- One of a pair of props that hold up the middle of a housing floor between two leg posts on a field robot.
- Datum: middle of the supporting beam's top face, which is 100 mm wide and 4 mm thick. The props stand 25 mm to one side of its centreline.
- The housing floor's underside is 189 mm above it: steel plate, 8 mm thick, reaching 159 mm each way along the beam.
- A 14 mm cable crosses the beam 72 mm up, its centre 4 mm to one side of the middle. It must pass between the props.
- Load per prop: 1.2 kN down if the posts carry nothing, and a share of 500 N along the beam when the machine brakes.
- Welded at both ends; outdoors.
- Yearly need: 20, two per machine.

An upright prop would carry the weight but not the push along the beam, so each one leans outward by 12° and the pair forms a V. The 500 N push then puts 500 / (2 × sin 12°) = 1.2 kN in each, about as much as the weight does.

A 30 x 30 x 3 tube with its rounded corners has 301 mm² of section, so both loads together give about 8.1 MPa. The size is set by welding to 4 and 8 mm neighbours, not by strength.

With its feet centred 20 mm from the middle, a prop's inner face is 20 mm out at the cable's height, which leaves 9 mm beside the cable.

The piece is sawn S235, 193 mm long on its centreline, with both ends mitred at 12° so they sit flat. As welding closes both ends, a 4.5 mm hole halfway along vents it. Left open outdoors, that hole lets in water, which can stand over 90 mm deep in the lower half and rust it from inside. So the hole is filled with polyurethane sealant once the prop is welded and painted.

The model, in build123d:

```python
"""Leg brace, drawn upright: z runs up the tube from the middle of its foot.

In place it leans 12 degrees toward +x, and its foot is 20 mm along the beam and 25 mm across it from the brief's datum.
"""

import math
from build123d import *

Y = Vector(0, 1, 0)
CUT, KEEP = Mode.SUBTRACT, Mode.INTERSECT
ON_BASE = (Align.CENTER, Align.CENTER, Align.MIN)
BEAM_TOP = 738
POST_WALL = 3
FRAME_Z = (950, 1300)
FRAME_MID = sum(FRAME_Z) / 2
HOUSING_T = 8
HOUSING_H = 380
HOUSING_FLOOR = FRAME_MID - HOUSING_H / 2 - HOUSING_T
BRACE = 30
BRACE_LEAN = 12


def cos(angle):
    return math.cos(math.radians(angle))


def tan(angle):
    return math.tan(math.radians(angle))


def pegs(points, way, d, length, mode=Mode.ADD):
    with Locations(*[Plane(origin=p, z_dir=way) for p in points]):
        Cylinder(d / 2, length, align=ON_BASE, mode=mode)


def holes(points, way, d, depth):
    pegs(points, way, d, depth, CUT)


def outline(points, radius=0):
    with BuildSketch() as sketch:
        Polygon(*points, align=None)
        if radius:
            fillet(sketch.vertices(), radius)
    return sketch.sketch


def rounded(x0, x1, y0, y1, radius=0):
    return outline([(x0, y0), (x1, y0), (x1, y1), (x0, y1)], radius)


def layer(sketch, z0, z1, mode=Mode.ADD, plane=Plane.XY):
    extrude(plane.offset(z0) * sketch, z1 - z0, dir=plane.z_dir, mode=mode)


def box_tube(w, h, wall, length, start=0, end=0):
    """Hollow section along z; start and end are the mitres."""
    layer(rounded(-w / 2, w / 2, -h / 2, h / 2, 2 * wall), -w, length + w)
    layer(rounded(wall - w / 2, w / 2 - wall, wall - h / 2, h / 2 - wall, wall), -w, length + w, CUT)
    s = w / 2 + 1
    layer(outline([(-s, -s * tan(start)), (s, s * tan(start)), (s, length + s * tan(end)), (-s, length - s * tan(end))]), -h, h, KEEP, Plane.XZ)


length = (HOUSING_FLOOR - BEAM_TOP) / cos(BRACE_LEAN)
with BuildPart() as part:
    box_tube(BRACE, BRACE, POST_WALL, length, BRACE_LEAN, BRACE_LEAN)
    holes([(0, -BRACE / 2, length / 2)], Y, 4.5, POST_WALL)  # weld vent, filled with sealant after painting

result = part.part
```
